- Job: the air chamber and main frame of a Roots blower. Air enters on top and leaves low on one side.
- Datum: middle of the chamber, level with the shafts; x along them, y across, z up.
- Two three-lobe rotors turn about y = ±67.5. Tip radius is 98.8; heat closes the tip gap by up to 0.15.
- End plates at x = ±120, each with eight M12 bolts at (y, z) = (±195, 0), (±120.7, ±121.2), (0, ±136), and two 10 mm dowels at (±189.1, 39.8). Two M12 jack screws through each plate press on the end face at (±189.1, -39.8) to force the plate off.
- Inlet: face at z = 174, bore 108, four M12 on a 160 circle.
- Outlet: DN125 PN16 flange, face at y = 245, centre at z = -145.
- Base: four M12 bolts at x = ±102, y = ±155; seat no lower than z = -300.
- Loads: 98 kPa inside; 3000 N level belt pull at x = 341.5; 2200 N lift at one inlet bolt hole.
- Damp plant room. 400 a year.

The passages are closed and curved, and 400 a year does not pay for a metal mould. So this is a grey iron sand casting with cores, parted level through both shafts, stress relieved and then machined.

Both bores are 198 mm, which leaves 0.2 mm at the tips cold and about 0.05 hot. The side walls are 14.5 mm, stiffened by a hoop and side ribs. End flanges are 14 mm thick, too thin for M12 threads 22 mm deep, so bosses behind them reach 30 mm in from the end faces.

The port edges slant 9°, so pockets open gradually. At the widest end about 186° of bore remains closed, more than the 120° between lobes.

An outlet chest with 11 mm walls sits between the legs and turns the air sideways. The soles are at z = -275, which leaves 5 mm under the 250 mm outlet flange. The feet are 16 mm thick. A gusset stiffens the leg opposite the outlet.

The part in FreeCAD (millimetres):

```python
"""Casing."""

import FreeCAD as App
import Part
from FreeCAD import Vector
from math import copysign, cos, radians, sin, sqrt, tan

CENTRES = 135  # shaft spacing
BORE_D = 198
AXES = [(-CENTRES / 2, 0), (CENTRES / 2, 0)]
OVAL = 118
DRAFT = 1.5
LEAN = tan(radians(DRAFT))
EDGE_R, EDGE_BREAK, CAST_BREAK = 1.5, 0.4, 1
CASING_L, BODY_R = 240, 122
FLANGE_R, FLANGE_T, FLANGE_ROOT = 150, 14, 18
BOLT_R, BOLT_ANGLES = 136, (0, 63)
BOSS_R, BOSS_L = 13, 30
DOWEL_ANGLE, DOWEL_D = 17, 10
DOWEL_HOLE_L = 18
HOOP_R, HOOP_W = 136, 8
SIDE_RIB_Y, SIDE_RIB_T = 202, 12
INLET_Z, INLET_OD, INLET_D = 174, 152, 108
LUG_CIRCLE, LUG_R, LUG_START = 160, 14, 45
LEDGE_Z, ROOF_Z = 140, 112
PORT_W, PORT_SLANT = 66, 15
PLENUM_L, PLENUM_W, PLENUM_SLANT = 204, 92, 9
SOLE_Z, FOOT_T, FOOT_Y = -275, 16, 180
LEG_Y, LEG_T, LEG_L, LEG_TOP = 110, 12, 180, -80
GUSSET_T, GUSSET_H = 10, 110
FOOT_BOLT_X, FOOT_BOLT_Y = 102, 155
CHEST_W, CHEST_Z, CHEST_R, CHEST_WALL = 158, -258, 50, 11  # outlet chest between the legs
OUTLET_Y, OUTLET_Z, OUTLET_D, OUTLET_OD = 245, -145, 125, 147  # the flange ends above the soles
PIPE_RIM, PIPE_T, PIPE_FACE, PIPE_RAISE = 250, 23, 188, 3  # EN 1092 flange DN125 PN16
PIPE_CIRCLE, PIPE_HOLE, PIPE_HOLES = 210, 18, 8
UNDERSIZE = 0.01
FACE_X = CASING_L / 2
FLANGE_TAP = (12, 10.2, 22, 26)
EYE_TAP = (12, 10.2, 26, 31)
M12_CLEAR = 13.5
XZ = App.Placement(Vector(), App.Rotation(Vector(1, 0, 0), Vector(0, 0, 1), Vector(0, -1, 0))).toMatrix()
YZ = App.Placement(Vector(), App.Rotation(Vector(0, 1, 0), Vector(0, 0, 1), Vector(1, 0, 0))).toMatrix()
PIPE_END = App.Placement(Vector(0, OUTLET_Y, OUTLET_Z), App.Rotation(Vector(1, 0, 0), 90)).toMatrix()


def on_oval(radius, angle):
    """A place on the right half round of an oval."""
    return OVAL / 2 + radius * cos(radians(angle)), radius * sin(radians(angle))


def round_oval(radius, angles):
    """Places (x, y, outward angle) at top, bottom and the given angles in each quarter."""
    right = [(*on_oval(radius, a), a) for a in sorted({s * a for a in angles for s in (1, -1)})] + [(0, radius, 90)]
    return right + [(-x, -y, a + 180) for x, y, a in right]


def pair(x, y):
    return [(-x, y), (x, y)]


def on_circle(d, n, start, at=(0, 0)):
    return [(at[0] + d / 2 * cos(radians(start + 360 * k / n)), at[1] + d / 2 * sin(radians(start + 360 * k / n))) for k in range(n)]


BOLTS = [p[:2] for p in round_oval(BOLT_R, BOLT_ANGLES)]
DOWELS = pair(*on_oval(BOLT_R, DOWEL_ANGLE))
LUGS = on_circle(LUG_CIRCLE, 4, LUG_START)
PIPE_BOLTS = on_circle(PIPE_CIRCLE, PIPE_HOLES, 180 / PIPE_HOLES, (0, OUTLET_Z))
FOOT_BOLTS = pair(FOOT_BOLT_X, -FOOT_BOLT_Y) + pair(FOOT_BOLT_X, FOOT_BOLT_Y)
CASING_ENDS = [App.Placement(Vector(s * FACE_X, 0, 0), App.Rotation(Vector(0, s, 0), Vector(0, 0, 1), Vector(s, 0, 0))).toMatrix()
               for s in (-1, 1)]  # gear end, drive end


def outline(*corners):
    """A polygon; a third number rounds that corner."""
    points = [Vector(c[0], c[1], 0) for c in corners]
    bends = []
    for k, corner in enumerate(points):
        if len(corners[k]) == 2:
            bends.append([corner])
            continue
        radius = corners[k][2]
        back = (points[k - 1] - corner).normalize()
        on = (points[(k + 1) % len(points)] - corner).normalize()
        half = back.getAngle(on) / 2
        middle = (back + on).normalize()
        bends.append([corner + back * (radius / tan(half)),
                      corner + middle * (radius / sin(half) - radius),
                      corner + on * (radius / tan(half))])
    edges = []
    for before, bend in zip(bends[-1:] + bends[:-1], bends):
        edges.append(Part.LineSegment(before[-1], bend[0]).toShape())
        if len(bend) == 3:
            edges.append(Part.Arc(*bend).toShape())
    return Part.Face(Part.Wire(edges))


def mirrored(*corners):
    """The corners, and their images across the first axis."""
    return [*corners, *[(c[0], -c[1], *c[2:]) for c in reversed(corners)]]


def both_ways(face, way):
    """The face, extruded by way to either side."""
    return face.translated(way * -1).extrude(way * 2)


def edges_at(shape, test):
    """The edges whose centre passes the test."""
    return [e for e in shape.Edges if test(e.CenterOfMass)]


def turned(*corners):
    """A section of (radius, height) corners, revolved about z."""
    return outline(*corners).transformed(XZ).revolve(Vector(0, 0, 0), Vector(0, 0, 1), 360)


def oval(*corners):
    """A section of (radius, height) corners, led round the oval; the height runs along x."""
    place = App.Placement(Vector(0, OVAL / 2, 0), App.Rotation(Vector(0, 0, 1), Vector(1, 0, 0), Vector(0, 1, 0)))
    section = outline(*corners).transformed(place.toMatrix())
    half = [section.extrude(Vector(0, -OVAL, 0)),
            section.revolve(Vector(0, OVAL / 2, 0), Vector(-1, 0, 0), 180)]
    other = [s.rotated(Vector(0, 0, 0), Vector(1, 0, 0), 180) for s in half]
    return half[0].multiFuse([half[1], *other]).removeSplitter()


def tapped(thread, core, thread_depth, drill_depth):
    """A blind tapped hole below z = 0."""
    return turned((0, 0), (0, -drill_depth), (core / 2, -drill_depth), (core / 2, -thread_depth), (thread / 2, -thread_depth), (thread / 2, 0))


def lobed(places, radius, reach, flare=12):
    """Round bosses at (x, y, outward angle), each flaring into the wall that lies within reach."""
    x, y = radius * sin(radians(flare)), radius * cos(radians(flare))
    root = y + (reach + x) * tan(radians(flare))
    boss = Part.Face(Part.Wire([
        Part.LineSegment(Vector(-reach, -root, 0), Vector(x, -y, 0)).toShape(),
        Part.Arc(Vector(x, -y, 0), Vector(radius, 0, 0), Vector(x, y, 0)).toShape(),
        Part.LineSegment(Vector(x, y, 0), Vector(-reach, root, 0)).toShape(),
        Part.LineSegment(Vector(-reach, root, 0), Vector(-reach, -root, 0)).toShape(),
    ]))
    return [boss.transformed(App.Placement(Vector(px, py, 0), App.Rotation(Vector(0, 0, 1), a)).toMatrix()) for px, py, a in places]


def leg_inside(z):
    return LEG_Y + (SOLE_Z - z) * LEAN, z


def chest(wall=0):
    """Section of the outlet chest, less its wall."""
    half, bottom = CHEST_W / 2 - wall, CHEST_Z + wall
    return outline(*[(-x, z, *r) for z, x, *r in mirrored((LEG_TOP, half), (bottom, half + (CHEST_Z - LEG_TOP) * LEAN, CHEST_R - wall))])


def casing_legs():
    leg = both_ways(outline(leg_inside(LEG_TOP), leg_inside(SOLE_Z), (FOOT_Y, SOLE_Z), (FOOT_Y, SOLE_Z + FOOT_T, 2),
                            (LEG_Y + LEG_T, SOLE_Z + FOOT_T, 8), (LEG_Y + LEG_T, LEG_TOP)).transformed(YZ), Vector(FACE_X, 0, 0))
    for s in (-1, 1):  # the leg is shorter than its foot
        beside = outline((s * LEG_L / 2, 0), (s * LEG_L / 2, SOLE_Z + FOOT_T, 8),
                         (s * (LEG_L / 2 + 60), SOLE_Z + FOOT_T), (s * (LEG_L / 2 + 60), 0))
        leg = leg.cut(beside.transformed(XZ).extrude(Vector(0, FOOT_Y, 0)))
    leg = leg.removeSplitter()
    ends = edges_at(leg, lambda c: SOLE_Z + 1 < c.z < LEG_TOP - 1 and abs(c.x) > 1)
    leg = leg.makeFillet(EDGE_R, [e for e in ends if abs(e.CenterOfMass.x) > FACE_X - 1
                                  or max(e.BoundBox.XLength, e.BoundBox.ZLength) > 1])
    leg = leg.makeChamfer(CAST_BREAK, edges_at(leg, lambda c: c.z < SOLE_Z + 0.01))
    return [leg, leg.mirror(Vector(0, 0, 0), Vector(0, 1, 0))]


def casing_bosses():
    """Bosses for bolts, dowels and jack screws behind the end flanges; they lean toward the parting, so that the pattern draws."""
    spool = oval(*mirrored((0, -FACE_X), (FLANGE_R, -FACE_X), (FLANGE_R, BOSS_L - FACE_X), (BODY_R - 2, BOSS_L + 4 - FACE_X)))
    places = [(x, y, copysign(90, y) if y else a) for x, y, a in round_oval(BOLT_R, (*BOLT_ANGLES, DOWEL_ANGLE))]
    lobes = [both_ways(face.transformed(YZ), Vector(FACE_X, 0, 0)) for face in lobed(places, BOSS_R, 34, flare=3)]
    return spool.common(lobes[0].multiFuse(lobes[1:]).removeSplitter()).Solids


def inlet(z, grow=0):
    """Outline of the inlet and its lugs at height z, grown by the draft."""
    at, ring, lug, bend = LUG_CIRCLE / 2, INLET_OD / 2 + grow, LUG_R + grow, 8 - grow
    x = ((ring + bend) ** 2 + at ** 2 - (lug + bend) ** 2) / (2 * at)
    hollow = Vector(x, -sqrt((ring + bend) ** 2 - x ** 2), 0)  # centre of the bend between ring and lug
    to_ring = (hollow * -1).normalize()
    to_lug = (Vector(at, 0, 0) - hollow).normalize()
    a = hollow + to_ring * bend
    b = hollow + (to_ring + to_lug).normalize() * bend
    c = hollow + to_lug * bend
    d, e, f = [Vector(p.x, -p.y, 0) for p in (c, b, a)]
    arcs = [
        Part.Arc(a, b, c),
        Part.Arc(c, Vector(at + lug, 0, 0), d),
        Part.Arc(d, e, f),
        Part.Arc(f, Vector(ring * cos(radians(45)), ring * sin(radians(45)), 0), Vector(-a.y, a.x, 0)),
    ]
    edges = [arc.toShape().rotated(Vector(0, 0, 0), Vector(0, 0, 1), LUG_START + 90 * k) for k in range(4) for arc in arcs]
    return Part.Wire(edges).translated(Vector(0, 0, z))


def casing_body():
    """The casing's outside, about the middle between the shafts."""
    body = oval(*mirrored((0, -FACE_X), (FLANGE_R, -FACE_X), (FLANGE_R, FLANGE_T - FACE_X, 2), (BODY_R, FLANGE_ROOT - FACE_X, 5)))
    body = body.fuse(Part.makeLoft([inlet(INLET_Z), inlet(ROOF_Z, (INLET_Z - ROOF_Z) * LEAN)], True, True)).removeSplitter()
    body = body.makeFillet(4, edges_at(body, lambda c: abs(c.x) < 80 and ROOF_Z + 1 < c.z < BODY_R + 0.1))
    body = body.makeChamfer(CAST_BREAK, edges_at(body, lambda c: c.z > INLET_Z - 0.01))

    body = body.multiFuse(casing_legs()).removeSplitter()
    body = body.makeFillet(4, edges_at(body, lambda c: abs(c.x) < LEG_L / 2 + 1 and 100 < abs(c.y) < 125 and -120 < c.z < -100))

    body = body.fuse(both_ways(chest().transformed(XZ), Vector(0, LEG_Y + 8, 0))).removeSplitter()
    body = body.makeFillet(3, edges_at(body, lambda c: abs(c.x) < 80 and abs(c.y) < 112 and CHEST_Z - 0.5 < c.z < -100
                                       and (abs(c.y) > 100 or c.z > -BODY_R - 3)))

    back, neck = PIPE_RAISE + PIPE_T, OUTLET_Y - LEG_Y - LEG_T
    pipe = turned((0, 0), (PIPE_FACE / 2 - CAST_BREAK, 0), (PIPE_FACE / 2, CAST_BREAK), (PIPE_FACE / 2, PIPE_RAISE),
                  (PIPE_RIM / 2, PIPE_RAISE, EDGE_R), (PIPE_RIM / 2, back, 2),
                  (OUTLET_OD / 2, back, 6), (OUTLET_OD / 2, neck - 4, 4), (OUTLET_OD / 2 + 5, neck + 1), (0, neck + 1))
    body = body.fuse(pipe.transformed(PIPE_END)).removeSplitter()

    hoop = oval(*mirrored((0, -HOOP_W), (BODY_R - 1, -HOOP_W), (BODY_R + 3, -HOOP_W / 2 - 1.3, 4), (HOOP_R, -HOOP_W / 2, 3)))
    body = body.fuse(hoop).removeSplitter()
    body = body.multiFuse(casing_bosses()).removeSplitter()

    # side ribs, on the parting line
    rib = outline(*mirrored((OVAL / 2 + BODY_R - 3, -SIDE_RIB_T), (OVAL / 2 + BODY_R + 4, -SIDE_RIB_T / 2, 5), (SIDE_RIB_Y, -SIDE_RIB_T / 2, 3)))
    rib = both_ways(rib.transformed(YZ), Vector(FACE_X - FLANGE_T, 0, 0))
    body = body.multiFuse([rib, rib.rotated(Vector(0, 0, 0), Vector(1, 0, 0), 180)]).removeSplitter()

    # the outlet takes the place of the far one
    gusset = outline((-FOOT_Y + 2, SOLE_Z + 1), (-LEG_Y - 2, SOLE_Z + 1), (-LEG_Y - 2, SOLE_Z + FOOT_T + GUSSET_H),
                     (-LEG_Y - LEG_T, SOLE_Z + FOOT_T + GUSSET_H), (-FOOT_Y + 2, SOLE_Z + FOOT_T))
    gusset = both_ways(gusset.transformed(YZ), Vector(GUSSET_T / 2, 0, 0))
    gusset = gusset.makeFillet(EDGE_R, [e for e in gusset.Edges if e.Length > 100 and e.CenterOfMass.y < -LEG_Y - LEG_T])
    return body.fuse(gusset).removeSplitter()


def slanted(length, width, angle):
    """A port whose edges close in toward the pulley, so that each pocket opens gradually."""
    rise = length / 2 * tan(radians(angle))
    return outline(*mirrored((-length / 2, -width / 2 - rise, 6), (length / 2, -width / 2 + rise, 6)))


def air_passages():
    """The cored ways from the inlet to the chamber, and from there to the outlet."""
    barrel = oval((0, -FACE_X), (BODY_R, -FACE_X), (BODY_R, FACE_X), (0, FACE_X))

    neck_l = OUTLET_Y - LEG_Y + 6
    neck = turned((0, 0), (OUTLET_D / 2 + CAST_BREAK, 0), (OUTLET_D / 2, CAST_BREAK), (OUTLET_D / 2, neck_l), (0, neck_l))
    neck = neck.transformed(PIPE_END).cut(barrel)

    outlet = both_ways(chest(CHEST_WALL).transformed(XZ), Vector(0, LEG_Y - 1, 0)).cut(barrel)
    outlet = outlet.makeFillet(4, edges_at(outlet, lambda c: abs(c.y) > LEG_Y - 2 or (abs(c.x) > 60 and c.z > -BODY_R - 1)))

    plenum = both_ways(slanted(PLENUM_L, PLENUM_W, PLENUM_SLANT), Vector(0, 0, ROOF_Z))
    plenum = plenum.makeFillet(4, edges_at(plenum, lambda c: abs(c.z) > ROOF_Z - 1))

    mouth = turned((0, LEDGE_Z), (INLET_D / 2, LEDGE_Z, 3), (INLET_D / 2, INLET_Z - CAST_BREAK), (INLET_D / 2 + CAST_BREAK, INLET_Z), (0, INLET_Z))
    port_in = slanted(INLET_D + 20, PORT_W, PORT_SLANT).extrude(Vector(0, 0, LEDGE_Z + 5))
    port_in = port_in.common(Part.makeCylinder(INLET_D / 2 - 4, LEDGE_Z + 5))
    port_out = slanted(OUTLET_D - 5, PLENUM_W, PLENUM_SLANT).extrude(Vector(0, 0, OUTLET_Z))
    return outlet.multiFuse([plenum, neck, mouth, port_in, port_out]).removeSplitter()


casing = casing_body().cut(air_passages())
for y, z in AXES:
    casing = casing.cut(Part.makeCylinder(BORE_D / 2, CASING_L, Vector(-FACE_X, y, z), Vector(1, 0, 0)))

holes = []
for end in CASING_ENDS:
    for x, y in BOLTS:
        holes.append(tapped(*FLANGE_TAP).translated(Vector(x, y, 0)).transformed(end))
    for x, y in DOWELS:
        holes.append(Part.makeCylinder((DOWEL_D - UNDERSIZE) / 2, DOWEL_HOLE_L, Vector(x, y, 0), Vector(0, 0, -1)).transformed(end))
for x, y in LUGS:
    holes.append(tapped(*EYE_TAP).translated(Vector(x, y, INLET_Z)))
    holes.append(Part.makeCone(EYE_TAP[0] / 2, EYE_TAP[0] / 2 + EDGE_BREAK, EDGE_BREAK, Vector(x, y, INLET_Z - EDGE_BREAK)))
for x, z in PIPE_BOLTS:
    top = Vector(x, OUTLET_Y - PIPE_RAISE, z)
    holes.append(Part.makeCylinder(PIPE_HOLE / 2, PIPE_T, top, Vector(0, -1, 0)))
    holes.append(Part.makeCone(PIPE_HOLE / 2 + EDGE_BREAK, PIPE_HOLE / 2, EDGE_BREAK, top, Vector(0, -1, 0)))
for x, y in FOOT_BOLTS:
    holes.append(Part.makeCylinder(M12_CLEAR / 2, FOOT_T, Vector(x, y, SOLE_Z)))
casing = casing.cut(holes)

result = casing
Part.show(result)
```
